Inside a belt housing, the four screws of a servo motor need something to pull against. The motor must still slide to tension the belt, and nobody can hold nuts in there. Datum: the motor axis on the housing web's inner face.

- Four M6 screws on a 90 mm circle, at 45° to the slide. They stand 7 mm out of the web.
- The pocket is 77 mm wide and 83 mm long, with 7 mm corner radii. The part travels 3 mm either way with the motor.
- The motor goes in with its pulley fitted, 47 mm across, which passes through the part.
- The belt's edge runs 8.5 mm from the web.
- The motor gives 7.2 N m at its peak.
- Yearly need: 600.

One tapped plate replaces four loose nuts. It is 76 mm square, so the 77 mm pocket stops it from turning as the screws are tightened, while the longer side leaves 3.5 mm of slide each way.

The material is S235 steel, 6 mm thick. That gives each M6 screw a full diameter of thread, which aluminium of this thickness would not hold as well. It also keeps the plate 2.5 mm away from the belt.

The 56 mm hole lets the pulley through with nearly 5 mm to spare all round. Corners have the pocket's own 7 mm radius, and nearly 3 mm of steel remains outside each thread.

Outline, bore and pilot holes are laser cut in one pass; only the four threads are left to tap. Zinc plating keeps rust out of the belt space.

The model, in CadQuery:

```python
"""Motor plate."""

import math
import cadquery as cq

ROOM_R = 7
MOTOR_PCD = 90
MOTOR_PLATE_W, MOTOR_PLATE_T, PULLEY_WAY = 76, 6, 56


def circle_points(d, angles):
    return [(d / 2 * math.cos(math.radians(a)), d / 2 * math.sin(math.radians(a))) for a in angles]


MOTOR_HOLES = circle_points(MOTOR_PCD, range(45, 360, 90))

plate = (
    cq.Workplane("XY")
    .rect(MOTOR_PLATE_W, MOTOR_PLATE_W)
    .extrude(MOTOR_PLATE_T)
    .edges("|Z")
    .fillet(ROOM_R)
    .faces(">Z")
    .workplane(origin=(0, 0, MOTOR_PLATE_T))
    .hole(PULLEY_WAY)
    .pushPoints(MOTOR_HOLES)
    .hole(6)  # M6
)

result = plate
```
